Two round rubber belts, 3 mm thick and 15 mm apart, carry printed glass slides 25.4 mm wide. They run over one roller at each end, and both rollers are the same part, so 800 are needed a year. The belts' centre line must run at a radius of 10 mm. The slide may touch only the belts. Each roller turns with a 5.96 mm steel shaft that has a flat, 2.5 mm from the axis and 8 mm long, under the roller's middle. The driven shaft brings 0.14 N m, and 0.35 N m at its peak. The frame leaves 87 mm across. Glass dust is about, and nobody will oil anything.

At 800 a year turning from bar needs no tool, and acetal runs clean and doesn't rust.

I make the roller 20 mm across, so each belt sits half buried in a groove 3.15 wide with its floor at a radius of 8.5. The rims then hold the belt sideways, while its top stands 1.5 mm proud and keeps the slide off the roller. A width of 25 leaves 3.4 mm of rim outside each groove.

The bore is 6.02, a sliding fit on the shaft. An M3 thread runs in from the surface midway between the grooves, where it can't cut a belt. A 6 mm set screw on the flat ends at a radius of 8.5, so it stays 1.5 below the surface and has 5.5 mm of thread in the plastic. At the peak of 0.35 N m the flat pushes on the edge of the screw's 2 mm tip, 1 mm off its middle, with about 350 N. If only half of the thread's π × 3 × 5.5 = 52 mm² carries, that is 14 MPa of shear, and acetal shears at over 50.

CAD program (FreeCAD, mm):

```python
"""Belt roller."""

import FreeCAD as App
import Part
from FreeCAD import Vector

BELT_ROLLER_D, BELT_ROLLER_W, BELT_D, BELT_SPREAD = 20, 25, 3, 15


def belt_groove(z, cord, pitch):
    return z - cord / 2 - 0.075, z + cord / 2 + 0.075, (pitch - cord) / 2


HUB_BORE = 6.02

edge = 0.3
wheel = Part.makeCylinder(BELT_ROLLER_D / 2, BELT_ROLLER_W)
wheel = wheel.makeChamfer(edge, [e for e in wheel.Edges if isinstance(e.Curve, Part.Circle)])
wheel = wheel.cut(Part.makeCylinder(HUB_BORE / 2, BELT_ROLLER_W))

for a in (-1, 1):
    start, end, floor = belt_groove((BELT_ROLLER_W + a * BELT_SPREAD) / 2, BELT_D, BELT_ROLLER_D)
    base = Vector(0, 0, start)
    ring = Part.makeCylinder(30, end - start, base).cut(Part.makeCylinder(floor, end - start, base))
    wheel = wheel.cut(ring)

radial = Part.makeCylinder(3 / 2, BELT_ROLLER_D, Vector(0, 0, BELT_ROLLER_W / 2), Vector(1, 0, 0))
wheel = wheel.cut(radial)

result = wheel
Part.show(result)
```
